In a robot's elbow, a servo motor with a 60 mm square flange (50 mm spigot, four holes for M5 on a 70 mm circle at 45°) drives a shaft 72.2 mm below its own through an endless toothed belt, and this part holds the motor and lets that distance change by 3 mm each way for fitting and tensioning. Seen from the motor's shaft, the housing has four bosses with M5 threads, 42 mm to either side, 6 mm above and 18 mm below; motor and screws come in from the rear. The roof is an arch of about 65 mm radius, centred 20 mm below the shaft, the motor peaks at 3.8 N m on a pulley of 25.5 mm pitch radius, and 300 are made a year.

The motor has to slide toward the driven shaft and then stay put. Four slots, 5.5 mm wide with 6 mm of travel, run along the line between the shafts and match the housing's bosses. Pushed down, the motor slackens the belt so that it slips on; drawn up, it tensions it. At its peak the belt drives with 3.8 / 0.0255 = 150 N, and its two runs together, with their pretension, may draw the motor down with twice that, 300 N. Four M5 screws tightened to only 2 kN each hold 4 × 2000 × 0.15 = 1200 N by friction.

The plate is 5 mm mild steel, laser-cut. That thickness gives the motor's M5 screws one diameter of thread in the plate itself, so no nuts are needed on the belt's side. A 50.3 mm hole centres the spigot.

The outline is 66 × 102 mm, wide enough for the slots to clear the motor's body. Square upper corners would reach 73 mm from the arch's centre, so they are cut off at a slant; the plate then stays within about 62 mm even when it is slid right up. Zinc plating keeps the sliding faces free of rust.

CAD program (CadQuery, mm):

```python
"""J4 motor plate. The origin is on the motor's shaft and x points down, to the driven shaft; the motor's flange lies on z = 0 and the housing's bosses meet the other face."""

import cadquery as cq

CLEAR = {3: 3.4, 4: 4.5, 5: 5.5, 6: 6.6, 8: 9, 10: 11, 12: 13.5, 16: 18}

PLATE_T = 5
J4_PLATE_SLOTS = [(x, y) for x in (-6, 18) for y in (-42, 42)]

spigot = 50
pcd = 70
shape = [(-26, -26), (-8, -45), (28, -45), (28, 45), (-8, 45), (-26, 26)]
corner = 6
slots = J4_PLATE_SLOTS
m = 5
travel = 6

plate = (
    cq.Workplane("XY")
    .polyline(shape)
    .close()
    .offset2D(corner, "arc")
    .extrude(PLATE_T)
)
plate = plate.cut(cq.Workplane("XY").circle((spigot + 0.3) / 2).extrude(PLATE_T))
plate = plate.cut(
    cq.Workplane("XY")
    .pushPoints(slots)
    .slot2D(travel + CLEAR[m], CLEAR[m])
    .extrude(PLATE_T)
)

# motor screws
plate = plate.cut(
    cq.Workplane("XY")
    .polarArray(pcd / 2, 45, 360, 4)
    .circle(m / 2)
    .extrude(PLATE_T)
)

result = plate
```
